The broad base segment of an artificial thumb gets a soft cover that protects a sensing film and lets people see its gold tracks.

The segment is a smooth oval, 18 to 20 mm wide and 19 to 22 mm deep. Measured from its front hinge, cover it from 48 mm behind to 1 mm ahead, over the outer side only; the side toward the palm stays bare. No joint lies under this panel, so it is never stretched in use.

The film is 0.15 mm thick, lies on the segment with a 0.1 mm gap, and is bonded to your inner face. It carries four humidity discs, 5 mm across and 0.2 mm thick, at 43, 30, 21 and 8 mm behind the hinge. They need open air but must not lift off. Each is stuck with transfer tape to a flat island of the segment, 3.6 mm across, that comes up through a hole in the film. The film warms the skin to 37 °C. Allow 3 mm in all over the segment. 5 a year.

A cover that is soft, clear and at ease at 37 °C means silicone, and silicone has to be moulded. The mould has loose cheeks, because the panel wraps past the half-round and its hems would otherwise catch in the outer half as it opens. The soft panel itself peels off the core.

It is 0.9 mm thick. With film and gap it stands 1.15 mm off the segment over most of its length. It follows the oval, so it lies there without being stretched. The hem varies: the panel reaches round about 125° at the rear end and just over 200° in the middle. Toward the front hinge it flares outward by 1.2 mm.

Over each disc there is a window 4.2 mm across, with a flat 5 mm recess below it, 0.2 mm deep at its middle. That leaves a lip up to 0.7 mm thick which overlaps the disc's rim by 0.4 mm all round. The air reaches the sensor. The tape keeps the disc on its island, and the disc's rim holds the cover down by the lip.

The part in build123d (millimetres):

```python
"""Root skin."""

import math
from bisect import bisect
from functools import cache
from itertools import accumulate
from build123d import *

AXIS_HEIGHT = 73.4
ROLL = 30
ARM = Pos(0, 0, AXIS_HEIGHT)
HAND_IN_ARM = Rot(90 - ROLL, 0, 0)
HAND = ARM * HAND_IN_ARM
FINGER_PITCH, FINGER_ROLL = 22.5, 8
KNUCKLES = {
    "index": (111.5, 1.5 * FINGER_PITCH, 6, 7),
    "middle": (118, 0.5 * FINGER_PITCH, 8, 1),
    "ring": (115.5, -0.5 * FINGER_PITCH, 7.5, -9),
    "little": (112, -1.5 * FINGER_PITCH, 4, -7),
}
SPRINGS = {"Finger spring": (18, 0.8, 8, 30), "End spring": (12, 0.8, 8, 27),
           "Base spring": (15, 0.7, 7, 75), "Thumb spring": (48, 0.8, 8, 30), "Thumb end spring": (48, 0.7, 8, 44)}
THUMB_BASE, THUMB_BASE_TILT = (25.5, 36.5, -9), 15
ROOT_LENGTH, ROOT_SLANT, ROOT_TWIST, ROOT_PITCH = 58, 35, 68, 10
LONG, SHORT, TIP, SMALL_TIP = 32, 24, 29, 24
LONG_ROWS = ((-6, -8.6, 8.6, -13.5, 6.4, 2.6), (14, -8.8, 8.8, -13.5, 6.5, 2.6), (38, -8.4, 8.4, -12, 6.5, 2.6))
SHORT_ROWS = ((-6, -8.4, 8.4, -13, 6.8, 2.6), (11, -8.5, 8.5, -13.5, 6.4, 2.5), (30, -8.2, 8.2, -12, 5.6, 2.5))
TIP_ROWS = ((-6, -8.3, 8.3, -12.5, 6.2, 2.5), (9, -8, 8, -13, 5.2, 2.5), (17, -7.2, 7.2, -11, 4.2, 2.4), (24, -5.8, 5.8, -7.5, 3.2, 2.3),
            (27.5, -4.2, 4.2, -4.8, 2.2, 2.1), (TIP, -2.2, 2.2, -2.8, 0.8, 2))
SMALL_TIP_ROWS = ((-6, -8.3, 8.3, -12, 6.2, 2.5), (8, -8, 8, -12, 5.1, 2.5), (14, -7.2, 7.2, -10.5, 4.2, 2.4), (19.5, -5.8, 5.8, -7.5, 3.2, 2.3),
                  (22.5, -4.2, 4.2, -4.8, 2.2, 2.1), (SMALL_TIP, -2.2, 2.2, -2.8, 0.8, 2))
ROOT_ROWS = ((-63, -6, 6, -4, 6.5, 2.2), (-53, -10, 9, -9, 10, 2.3), (-42, -10, 9.5, -12, 8.5, 2.4), (-27, -10, 10, -13.5, 8, 2.5), (-10, -10, 10, -14, 8, 2.6),
             (0, -9, 9, -14, 7.2, 2.6), (6, -8.5, 8.5, -13, 6, 2.6))
PHALANGES = {"long": (LONG_ROWS, LONG), "short": (SHORT_ROWS, SHORT), "tip": (TIP_ROWS, TIP), "small tip": (SMALL_TIP_ROWS, SMALL_TIP), "root": (ROOT_ROWS, 0),
             "thumb": (LONG_ROWS, LONG), "thumb tip": (TIP_ROWS, TIP)}  # the thumb's long one has its discs lower on the flank
DIGITS = {"index": ("long", "short", "tip"), "middle": ("long", "short", "tip"), "ring": ("long", "short", "small tip"),
          "little": ("short", "short", "small tip"), "thumb": ("root", "thumb", "thumb tip")}
TIPS = ("tip", "thumb tip")
PALM_ROWS = ((0, -26.5, 26.5, -26, 26, 2), (20, -27.5, 28, -24, 23.5, 2.2), (40, -32.5, 33.5, -22, 21, 2.5), (60, -38.5, 38.5, -20.5, 19.5, 2.7),
             (78, -43, 43, -19.5, 18, 3), (92, -43.5, 46, -18, 17, 3.4), (104, -43.5, 45.5, -11, 16.2, 3.8), (115, -43.5, 44.5, -5, 15, 4))
RIDGES = (36, 65, 108, 142)
RIDGE_H = 1.5
RIDGE_RISE = ((4, 0, 0.55), (34, 1, 0.7), (85, 1, 1), (122, 0.5, 1))  # x, share of the height, share of the spread
FILM_T, SKIN_T, SKIN_GAP = 0.15, 0.9, 0.1
DISC_D, DISC_T, DISC_WINDOW = 5, 0.2, 4.2
ISLAND_D = 3.6
ISLAND_FOOT = 0.9
DISC_X, DISC_PITCH, DISC_ACROSS = 28, 16.3, (24, 7, -10, -27)
MORE_DISCS = ((11.7, 7), (11.7, -27), (76.9, 41), (93.2, 41))
FINGER_DISCS = {"long": (10, 22), "thumb": (12, 22), "short": (13,), **dict.fromkeys(TIPS, (10, 18)), "small tip": (10,)}
DISC_TURN, LANE_PITCH = 130, 26
DISC_TURNS = {**dict.fromkeys(FINGER_DISCS, DISC_TURN), "thumb": 175}
ROOT_DISCS = ((-43, 90), (-30, 142), (-21, 98), (-8, 112))
SKIN_RIDGE_HALF = 19
BACK_EDGES = ((0.5, -40, 225), (8, -25, 222), (19, 9, 205), (55, 9, 196), (78, -5, 200), (96, -12, 212), (121, 4, 176))
BACK_FRONT = ((97, -54), (111, -44), (118, -24), (120, 0), (117, 26), (112, 43), (104, 54))
BACK_LIFTS = ((21, 14, 20, 36, 6), (90, 205, 19, 34, 5), (94, 22, 26, 26, 1.2), (110, 195, 16, 36, 2))
STRIP_FROM, STRIP_TURNS, HOOD, HOOD_RAKE, BLEND = 1.5, (-30, 200), 3, 0.7, 6
THUMB_EDGES = ((0, -18, 228), (22, -18, 228), (31, -18, 197), (66, -18, 197))  # its hem is cut back at the bent joint
START_TOP, START_RAKE, START_FADE, JOINT_LIFT = 7, 0.55, 16, 1.7  # a strip clears its knuckle's cheeks, and stands off at each joint, as slack for its shutting
HEMS = {"index": ((0, 0), (62, 0), (80, 4), (90, 3)), "middle": ((0, 0), (54, 0), (74, 9), (90, 5)), "ring": ((0, 0), (56, 0), (72, 4), (84, 2)),
        "little": ((0, 4), (24, 3), (48, 3), (66, 8), (76, 10.5)), "thumb": ((0, 0), (66, 0))}
ROOT_EDGES, ROOT_FLARE = ((-48, 0, 125), (-38, -12, 170), (-26, -20, 185), (-12, -25, 155), (1, -25, 135)), ((-48, 0), (-10, 0), (1, 1.2))
ROOT_PANEL_TURN = 70  # its crown lies so far round the root from the thumb's back
BACK_LANES, FINGER_LANES, ROOT_LANES = [19 + 10.8 * k for k in range(16)], [DISC_TURN + LANE_PITCH * k for k in range(-5, 3)], [20 + 24 * k for k in range(6)]


def row_at(rows, x):
    """The row at x, on curves that pass through the given rows and never overshoot them."""
    x = min(max(x, rows[0][0]), rows[-1][0])
    k = min(bisect([r[0] for r in rows], x), len(rows) - 1) - 1
    rates = [[(v - u) / (b[0] - a[0]) for u, v in zip(a, b)] for a, b in zip(rows, rows[1:])]
    slopes = [rates[0], *([2 * p * q / (p + q) if p * q > 0 else 0 for p, q in zip(a, b)] for a, b in zip(rates, rates[1:])), rates[-1]]
    h = rows[k + 1][0] - rows[k][0]
    t = (x - rows[k][0]) / h
    return tuple((1 + 2 * t) * (1 - t) ** 2 * a + t * (1 - t) ** 2 * h * p + t * t * (3 - 2 * t) * b + t * t * (t - 1) * h * q
                 for a, b, p, q in zip(rows[k], rows[k + 1], slopes[k], slopes[k + 1]))[1:]


def steps(first, last, count):
    return [first + (last - first) * k / count for k in range(count + 1)]


def swell(t):
    """A smooth hump of height 1 between -1 and 1."""
    return (1 + math.cos(math.pi * t)) / 2 if abs(t) < 1 else 0


def on_oval(a, b, n, t):
    c, s = math.cos(t), math.sin(t)
    r = (abs(c) ** n + abs(s) ** n) ** (-1 / n)
    return a * r * c, b * r * s


@cache
def quarter_run(a, b, n):
    points = [on_oval(a, b, n, t) for t in steps(0, math.pi / 2, 40)]
    return [0, *accumulate(map(math.dist, points, points[1:]))]


def around(row, turn, off=0.0, mid=None):
    """The point (y, z) of a row, turn degrees of its girth from +y over the top, and off outside it."""
    y0, y1, z0, z1, n = row
    mid = (z0 + z1) / 2 if mid is None else mid
    turn = (turn + 180) % 360 - 180
    a, b = (y1 - y0) / 2, z1 - mid if turn >= 0 else mid - z0
    run = quarter_run(a, b, n)
    length = run[-1] * (1 - abs(abs(turn) - 90) / 90)
    k = min(bisect(run, length), 40) - 1
    y, z = on_oval(a, b, n, (k + (length - run[k]) / (run[k + 1] - run[k])) * math.pi / 80)
    out = (abs(y / a) ** (n - 1) / a, abs(z / b) ** (n - 1) / b)
    y, z = (v + off * w / math.hypot(*out) for v, w in zip((y, z), out))
    return (y0 + y1) / 2 + math.copysign(y, 90 - abs(turn)), mid + math.copysign(z, turn)


def curve(points, closed=False):
    return Edge.make_spline([Vector(p) for p in points], periodic=closed, parameters=list(range(len(points) + closed)))


def ridge(x, turn, half):
    height, spread = row_at(RIDGE_RISE, x)
    return RIDGE_H * height * sum(swell((turn - 90 - (at - 90) * spread) / half) for at in RIDGES)


def block_place(digit):
    """A knuckle block's hinge, in the hand."""
    if digit == "thumb":
        return Pos(*THUMB_BASE) * Rot(0, 0, 90) * Rot(0, THUMB_BASE_TILT, 0)
    x, y, z, splay = KNUCKLES[digit]
    return Pos(x, y, z) * Rot(0, 0, splay) * Rot(-FINGER_ROLL, 0, 0)


ROOT_END = Rot(0, 0, -ROOT_SLANT) * Pos(ROOT_LENGTH, 0, 0) * Rot(-ROOT_TWIST, 0, 0)
ROOT_FORK, ROOT_PANEL = ROOT_END * Rot(0, -ROOT_PITCH, 0), ROOT_END * Rot(ROOT_PANEL_TURN, 0, 0)


def spring_of(digit, k):
    if digit == "thumb":
        return ("Base spring", "Thumb spring", "Thumb end spring")[k]
    return "End spring" if k == 2 else "Finger spring"


def bend_of(digit, k):
    return SPRINGS[spring_of(digit, k)][0]


@cache
def hinge(digit, k):
    """The k-th hinge of a digit, as its fork lies."""
    if k == 0:
        return HAND * block_place(digit)
    kind = DIGITS[digit][k - 1]
    return link(digit, k - 1) * (ROOT_FORK if kind == "root" else Pos(PHALANGES[kind][1], 0, 0))


@cache
def link(digit, k):
    return hinge(digit, k) * Rot(0, bend_of(digit, k), 0)


FLIP = Rot(180, 0, 0)
DOWN = (Align.CENTER, Align.CENTER, Align.MAX)


def islands(kind):
    """The flat tops on a phalanx that carry its humidity discs, z outward."""
    def point(x, aside=0):
        return Vector(x, *around(row_at(skin_rows(kind), x), DISC_TURNS[kind] + aside, SKIN_GAP + FILM_T))
    slopes = [(x, point(x + 0.5) - point(x - 0.5), point(x, 2) - point(x, -2)) for x in FINGER_DISCS[kind]]
    return [Location(Plane(point(x), x_dir=along, z_dir=across.cross(along))) for x, along, across in slopes]


def shell_over(point, stations, edges, count, inside, outside):
    """A layer between two offsets of the surface point(x, turn, off); edges(x) gives its first and last degree."""
    sections = []
    for s in stations:
        inner, outer = ([point(s, turn, off) for turn in steps(*edges(s), count)] for off in (inside, outside))
        sections.append(Wire([curve(inner), Edge.make_line(inner[-1], outer[-1]), curve(outer[::-1]), Edge.make_line(outer[0], inner[0])]))
    return Solid.make_loft(sections)


def back_point(x, turn, off):
    """The back panel, off outside its inner face, in the hand. It bridges the ridges and stands off at its loose corners."""
    lift = sum(h * swell((x - at) / along) * swell((turn - round_) / across) for at, round_, along, across, h in BACK_LIFTS)
    drape = RIDGE_H * row_at(RIDGE_RISE, x)[0]
    drape = drape * math.tanh(1.6 * ridge(x, turn, SKIN_RIDGE_HALF) / drape) / math.tanh(1.6) if drape else 0
    return Vector(x, *around(row_at(PALM_ROWS, x), turn, off + SKIN_GAP + drape + lift, 0))


def root_point(x, turn, off):
    return Vector(x, *around(row_at(ROOT_ROWS, x), turn + ROOT_PANEL_TURN, off + SKIN_GAP + row_at(ROOT_FLARE, x)[0])).rotate(Axis.X, -ROOT_PANEL_TURN)


def strip_links(digit):
    """The phalanges under a strip: number, kind, and the distance from the strip's knuckle to each one's hinge."""
    kinds = list(enumerate(DIGITS[digit]))[digit == "thumb":]
    return [(k, kind, start) for (k, kind), start in zip(kinds, [0, *accumulate(PHALANGES[kind][1] for _, kind in kinds)])]


@cache
def skin_rows(kind):
    """A phalanx's rows; a fingertip's end is drawn out into a loose hood."""
    rows, length = PHALANGES[kind]
    if "tip" not in kind:
        return rows
    return (*rows[:2], (length - 7, -7.2, 7.2, -10.5, 4.2, 2.4), (length - 1, -6.4, 6.4, -9, 3.2, 2.2), (length + HOOD - 1, -4.8, 4.8, -8, 1.4, 2), (length + HOOD, -4, 4, -7.5, 0.5, 2))


def strip_point(digit, s, turn, off):
    """A finger strip at the distance s from its knuckle, in the frame of its first phalanx."""
    links = strip_links(digit)
    passed = [1, *(1 - swell(min(max((s - start + BLEND) / (2 * BLEND), 0), 1)) for _, _, start in links[1:]), 0]
    hem = row_at(HEMS[digit], s)[0] * max((turn - 165) / (STRIP_TURNS[1] - 165), 0) ** 2
    off += sum(JOINT_LIFT * swell((s - start - 2) / (BLEND + 2)) for _, _, start in links[1:]) * swell((turn - 90) / 200)
    scallop = START_RAKE * min(max(1 - (s - STRIP_FROM) / START_FADE, 0), 1)
    point, origin, angle = Vector(), Vector(), 0
    for (k, kind, start), share in zip(links, (a - b for a, b in zip(passed, passed[1:]))):
        c, n = math.cos(math.radians(angle)), math.sin(math.radians(angle))
        if share:
            y, z = around(row_at(skin_rows(kind), s - start), turn, off + SKIN_GAP)
            rake = HOOD_RAKE * max((s - start) / (PHALANGES[kind][1] + HOOD), 0) ** 2 if "tip" in kind else 0
            y, z = y - 0.4 * hem, z - 0.9 * hem
            x = s - start - rake * z / 2 + scallop * (START_TOP - z)
            point += (origin + Vector(x * c + z * n, y, z * c - x * n)) * share
        origin += Vector(c, 0, -n) * PHALANGES[kind][1]
        angle += bend_of(digit, k + 1) if k < 2 else 0
    return point


class Panel:
    """A panel of skin: its surface, the stations and edges of its sections, its discs and the lanes of its mesh, its place, and the body under each part of it."""

    def __init__(self, name):
        self.name = name
        if name == "back":
            self.point, self.place, self.count = back_point, HAND, 48
            self.stations, self.edges = steps(BACK_EDGES[0][0], 19, 8) + steps(22.5, BACK_EDGES[-1][0], 22), lambda x: row_at(BACK_EDGES, x)
            grid = [(DISC_X + k * DISC_PITCH, across) for k in range(5) for across in DISC_ACROSS] + list(MORE_DISCS)
            self.discs = [(x, 90 - 90 * across / self.quarter(x)) for x, across in grid]
            self.lanes = [(turn, 2, KNUCKLES[list(KNUCKLES)[n // 4]][0] - 1) for n, turn in enumerate(BACK_LANES)]
            self.body = lambda x: "palm"
        elif name == "root":
            self.point, self.place, self.count = root_point, link("thumb", 0) * ROOT_PANEL, 16
            self.stations, self.edges = steps(ROOT_EDGES[0][0], ROOT_EDGES[-1][0], 16), lambda x: row_at(ROOT_EDGES, x)
            self.discs = ROOT_DISCS
            spans = [[x for x in self.stations[1:-1] if self.edges(x)[0] + 14 < turn < self.edges(x)[1] - 14] for turn in ROOT_LANES]
            self.lanes = [(turn, span[0], span[-1]) for turn, span in zip(ROOT_LANES, spans)]
            self.body = lambda x: "thumb 1"
        else:
            links = strip_links(name)
            self.point, self.place, self.count = lambda s, turn, off: strip_point(name, s, turn, off), link(name, links[0][0]), 18
            end = links[-1][2] + PHALANGES[links[-1][1]][1] + HOOD
            self.stations = [*steps(STRIP_FROM, end - 8, round(end / 3.2)), end - 5, end - 2.7, end - 1.1, end]
            self.edges = lambda s: row_at(THUMB_EDGES, s) if name == "thumb" else STRIP_TURNS
            self.discs = [(start + x, DISC_TURNS[kind]) for _, kind, start in links for x in FINGER_DISCS[kind]]
            self.lanes = [(turn, STRIP_FROM + 1.5, self.stations[-5]) for turn in FINGER_LANES]
            if name == "thumb":  # one more lane on its deep hem
                self.lanes.append((FINGER_LANES[-1] + LANE_PITCH, self.lanes[0][1], THUMB_EDGES[1][0]))
            self.body = lambda s: f"{name} {max(k for k, _, start in links if s >= start) + 1}"

    @staticmethod
    def quarter(x):
        y0, y1, _, z1, n = row_at(PALM_ROWS, x)
        return quarter_run((y1 - y0) / 2, z1, n)[-1]

    def slopes(self, s, turn, off):
        """How the surface runs along the panel, for each mm, and round it, for each degree."""
        return self.point(s + 0.5, turn, off) - self.point(s - 0.5, turn, off), (self.point(s, turn + 2, off) - self.point(s, turn - 2, off)) / 4

    def seats(self):
        """The top face of each humidity disc, z outward."""
        if self.name in DIGITS:
            return [self.place.inverse() * link(self.name, k) * top * Pos(0, 0, DISC_T) for k, kind, _ in strip_links(self.name) for top in islands(kind)]
        found = []
        for s, turn in self.discs:
            along, across = self.slopes(s, turn, FILM_T)
            found.append(Location(Plane(self.point(s, turn, FILM_T), x_dir=along, z_dir=across.cross(along))) * Pos(0, 0, DISC_T))
        return found

    def islands(self, frame=Location()):
        """What carries the discs of the back or the root, from their undersides down into its wall."""
        lifts = [(back_point(x, turn, 0) - Vector(x, *around(row_at(PALM_ROWS, x), turn, 0, 0))).length if self.name == "back" else ISLAND_FOOT for x, turn in self.discs]
        return [frame * at * Pos(0, 0, -DISC_T) * FLIP * Solid.make_cylinder(ISLAND_D / 2, lift + ISLAND_FOOT) for at, lift in zip(self.seats(), lifts)]

    def sheet(self, inside, outside):
        """A layer of the panel, before its holes."""
        with BuildPart() as sheet:
            add(shell_over(self.point, self.stations, self.edges, self.count, inside, outside))
            if self.name == "back":
                with BuildSketch():
                    with BuildLine():
                        Spline(*BACK_FRONT)
                        Polyline(BACK_FRONT[-1], (130, BACK_FRONT[-1][1]), (130, BACK_FRONT[0][1]), BACK_FRONT[0])
                    make_face()
                extrude(amount=40, both=True, mode=Mode.SUBTRACT)
        return sheet.part


PANELS = {name: Panel(name) for name in ("back", "root", *DIGITS)}
name = "root"

with BuildPart() as cover:
    add(PANELS[name].sheet(FILM_T, FILM_T + SKIN_T))
    with Locations(*PANELS[name].seats()):
        Cylinder(DISC_WINDOW / 2, 4, mode=Mode.SUBTRACT)
        Cylinder(DISC_D / 2, 2, align=DOWN, mode=Mode.SUBTRACT)

result = cover.part
```
